- Insulates one flank of a stator tooth from its coil in a 24 V motor; two are used on each tooth.
- Datum: tooth centreline and shaft axis. The flank stands 1.25 mm off the centreline, from the shoe at 10.4 mm radius to the slot floor at 15.9 mm, with 0.4 mm corner radii.
- The shoe slopes inward at 28° and is 0.85 mm wide. The slot floor is square to the flank, and the next tooth's share begins 4.26 mm from the centreline.
- The iron stack is 35 mm long with sharp stamped edges. A moulded insulator at each end has a 0.4 mm deep recess for whatever stands proud.
- Coil: 0.88 mm wire, wound under tension; its outermost turn reaches 3.88 mm from the centreline at the slot floor.
- About 125 °C in service, then varnished in place.
- 144,000 a year.

Every 0.1 mm of insulation here is taken from the copper, so a thin film does better than a moulded wall. Polyester film 0.2 mm thick is cut as a plain rectangle on a steel-rule die and creased hot into a channel. It must be a grade rated above 125 °C.

The channel follows the flank and turns onto both neighbours. On the slot floor it runs 2.7 mm out, to 3.95 mm from the centreline. That is just past the outermost wire and still 0.3 mm short of the next tooth's share. On the shoe it runs 1.2 mm, so it overhangs the 0.85 mm of iron and covers the stamped edge.

Its length is 35.8 mm, standing 0.4 mm proud at each end. Those ends fill the insulators' recesses, so no bare iron shows at the joint and the liners locate the insulators before winding. The creases follow the 0.4 mm iron corners, with 0.2 mm inside.

The part in CadQuery (millimetres):

```python
"""Slot liner."""

import math
import cadquery as cq

SHEET, SHEETS = 0.5, 70
STACK = SHEET * SHEETS
SLOTS, TOOTH_W, SLOT_MOUTH = 12, 2.5, 1.3
HALF_SLOT = 180 / SLOTS
SHOE_TIP, SHOE_BACK, SLOT_FLOOR, SLOT_R = 10, 10.4, 15.9, 0.4  # along the tooth, from the axis
LINER_T, LINER_OVER, LINER_SHOE, LINER_YOKE = 0.2, 0.4, 1.2, 2.7  # its flanges lie on shoe and yoke

SHOE = (SHOE_TIP * math.tan(math.radians(HALF_SLOT)) - SLOT_MOUTH / 2 / math.cos(math.radians(HALF_SLOT)), SHOE_TIP)
SHOE_SLOPE = math.atan2(SHOE_BACK - SHOE_TIP, SHOE[0] - TOOTH_W / 2)  # radians


def liner_line(inset):
    """The liner's channel on the tooth's right flank, from the shoe to the yoke, so far off the iron."""
    root = (TOOTH_W / 2 + inset, SHOE_BACK + inset * math.tan(math.pi / 4 - SHOE_SLOPE / 2))
    tip = (
        TOOTH_W / 2 + LINER_SHOE * math.cos(SHOE_SLOPE) + inset * math.sin(SHOE_SLOPE),
        SHOE_BACK - LINER_SHOE * math.sin(SHOE_SLOPE) + inset * math.cos(SHOE_SLOPE),
    )
    return [tip, root, (root[0], SLOT_FLOOR - inset), (TOOTH_W / 2 + LINER_YOKE, SLOT_FLOOR - inset)]


outer, inner = liner_line(0), liner_line(LINER_T)
length = STACK + 2 * LINER_OVER
liner = cq.Workplane("XY").polyline(outer + inner[::-1]).close().extrude(length)

corners = [(*p, SLOT_R) for p in outer[1:3]] + [(*p, SLOT_R - LINER_T) for p in inner[1:3]]
for x, y, r in corners:
    liner = liner.edges(cq.selectors.NearestToPointSelector((x, y, length / 2))).fillet(r)

result = liner
```
